This part joins a probe's contact insert to its body and carries exchangeable caps. Zero is the body's front end face; forwards is positive.

**Body:** M16 x 1 tapped hole, 12 mm deep, in a face 20.7 mm across.
**Caps:** M20 x 1 inside threads, lying between 4.5 and 10.5 when seated, and up to 2 mm further forward in use. Behind its thread each cap has a 21 mm bore.
**Insert:** an insulating cylinder, 9.9 mm across, from 6.3 to 16.3. It is pushed rearwards with up to 100 N.
**Behind the insert:** four 1.32 mm tubes in a row, 7.32 mm over all, set in cast resin that must not creep out. Their solder cups start at -10.2 and must be free.
**Sample:** it can come as close as 19.

The part is tightened to 6 N·m with the cap off, and must stay put when a cap is undone at 3 N·m. We need 500 a year.

All the interfaces are round, so I turn the part from 6061-T6, mill two flats and anodise it black.

The front face is at 18.3, short of the sample. A 10 mm seat takes the insert and ends on a ledge where the bore drops to 8.5 mm; the ledge carries the 100 N. The insert lies 2 mm inside the face. A cone from 11.5 to 18.6 mm leads into the M20 thread, which is 9.5 mm long, so a cap keeps its grip when run forward.

Between thread and shoulder, a 5 mm neck has flats 17 mm apart for a thin spanner, hidden under the cap. The M16 plug is 9 mm long, which leaves the solder cups free. A relief of 14.5 mm lets it seat, with 3 mm of wall inside. A groove in the bore, 1.5 mm wide and 0.5 mm deep, keys the resin.

The model, in CadQuery:

```python
"""Nose. Its own front face is at z = 0 and z runs rearwards; the body's front end face lies at z = 18.3."""

import cadquery as cq

NOSE_THREAD = 20
PLUG_THREAD = 16
RELIEF_W = 2
RELIEF_UNDER = 1.5
LEAD_IN = 0.7
HOLDER_D, HOLDER_SUNK = 10, 2
HOLDER_L = 10
NOSE_FACE_D, CONE_L = 11.5, 2.8
LAND_D, LAND_END = 18.6, 3.8
NOSE_THREAD_END, NOSE_SHOULDER, NOSE_FLATS = 13.3, 18.3, 17  # a neck with spanner flats lies between the two
NOSE_PLUG_L = 9
NOSE_BORE = 8.5
ANCHOR_D, ANCHOR_Z, ANCHOR_W = 9.5, 2, 1.5  # groove that keys the potting in the nose
HOLDER_SEAT = HOLDER_SUNK + HOLDER_L
NOSE_L = NOSE_SHOULDER + NOSE_PLUG_L


def boss(d, start, end):
    return cq.Workplane("XY", origin=(0, 0, start)).circle(d / 2).extrude(end - start)


neck = boss(LAND_D, NOSE_THREAD_END, NOSE_SHOULDER).intersect(
    cq.Workplane("XY").box(NOSE_THREAD, NOSE_FLATS, NOSE_L, centered=(True, True, False))
)

nose = (
    cq.Workplane("XZ")  # cone, land and the M20 x 1 for either cap, threaded right up to the neck
    .polyline([
        (0, 0), (NOSE_FACE_D / 2, 0), (LAND_D / 2, CONE_L), (LAND_D / 2, LAND_END), (NOSE_THREAD / 2, LAND_END + LEAD_IN),
        (NOSE_THREAD / 2, NOSE_THREAD_END - LEAD_IN), (LAND_D / 2, NOSE_THREAD_END), (0, NOSE_THREAD_END),
    ])
    .close()
    .revolve(360, (0, 0, 0), (0, 1, 0))
    .union(neck)
    .union(boss(PLUG_THREAD - RELIEF_UNDER, NOSE_SHOULDER, NOSE_SHOULDER + RELIEF_W))
    .union(boss(PLUG_THREAD, NOSE_SHOULDER + RELIEF_W, NOSE_L))  # M16 x 1 into the sleeve
    .faces(">Z").edges().chamfer(LEAD_IN)
    .cut(boss(NOSE_BORE, 0, NOSE_L))
    .cut(boss(HOLDER_D, 0, HOLDER_SEAT))
    .cut(boss(ANCHOR_D, HOLDER_SEAT + ANCHOR_Z, HOLDER_SEAT + ANCHOR_Z + ANCHOR_W))
)

result = nose
```
